- Upright of a folding hand tiller, between its hinge and a bought control head. Datum: the hinge axis.
- The hinge is a 12 mm bolt between two walls 50 mm apart, with a 2.5 mm nylon friction washer on each side of the post.
- The head has a square socket, 45.4 mm wide with 6 mm corners, from 268 to 320 mm above the hinge. An M8 screw crosses it from front to back at 296 mm.
- A 5 mm control lead runs up inside.
- Folded level, the post must be stopped by a fixed plate, whose underside is 23 mm above the hinge and which begins 18.3 mm ahead of it.
- Raised, the post leans 12° back, and the rear edge of the same plate stops its front face.
- Hand load: 300 N, 400 mm above the hinge.
- Rain and rough handling; 60 a year.

Both ends ask for the same section. A 45 mm square tube fills the head's socket, and with two 2.5 mm washers it also fills the 50 mm between the hinge walls. It is hollow, so the lead has its channel.

A wall of 3 mm is plenty: 300 N x 0.4 m = 120 N m at the hinge gives about 20 MPa. The hinge hole goes through the side walls at mid depth, where bending hardly matters. It is 12.2 mm, close on the bolt, because slack there would be felt at the grips.

The tube is carried on 50 mm below the hinge. When the tiller is folded level, this stub points forward under the fixed plate, and its upper face, 22.5 mm from the axis, meets the plate after half a millimetre. Raised and leaning 12° back, the post has 0.2 mm between its front face and the plate's rear edge. The piece is sawn from S355 tube to 370 mm and drilled, with a 9 mm hole for the head's screw. Ordinary structural tube may be 0.5 mm over size, too wide for both socket and hinge, so the stock is measured first and only lengths at most 45 mm wide are used.

The lead bends round the lower end each time the tiller is folded, and on a raw sawn edge it would chafe through. The inner edge of that end is therefore rounded to 1 mm, before the lead goes in. That leaves 2 mm of the wall's 3 mm flat, and the outside of the stub as it was sawn.

CAD program (CadQuery, mm):

```python
"""Tiller post."""

import cadquery as cq

CLEAR = {3: 3.4, 4: 4.5, 5: 5.5, 6: 6.6, 8: 9, 10: 11, 12: 13.5, 16: 17.5}  # ISO 273
TILLER_SIDE = 45
TILLER_WALL = 3
TILLER_R = 6
TILLER_HOLE = 12.2
TILLER_ENDS = (-50, 320)
TILLER_SCREW = 296
LEAD_ROUND = 1  # on the lower end's inner edge, where the lead bends


def rounded_bar(side, radius):
    return (
        cq.Workplane("XY", origin=(0, 0, TILLER_ENDS[0]))
        .rect(side, side)
        .extrude(TILLER_ENDS[1] - TILLER_ENDS[0])
        .edges("|Z")
        .fillet(radius)
    )


post = rounded_bar(TILLER_SIDE, TILLER_R).cut(
    rounded_bar(TILLER_SIDE - 2 * TILLER_WALL, TILLER_R - TILLER_WALL)
)
lead_edges = post.faces("<Z").val().innerWires()[0].Edges()
post = post.newObject(lead_edges).fillet(LEAD_ROUND)

post = post.cut(
    cq.Workplane("XZ").circle(TILLER_HOLE / 2).extrude(TILLER_SIDE, both=True)
)
post = post.cut(
    cq.Workplane("YZ", origin=(0, 0, TILLER_SCREW))
    .circle(CLEAR[8] / 2)
    .extrude(TILLER_SIDE, both=True)
)

result = post
```
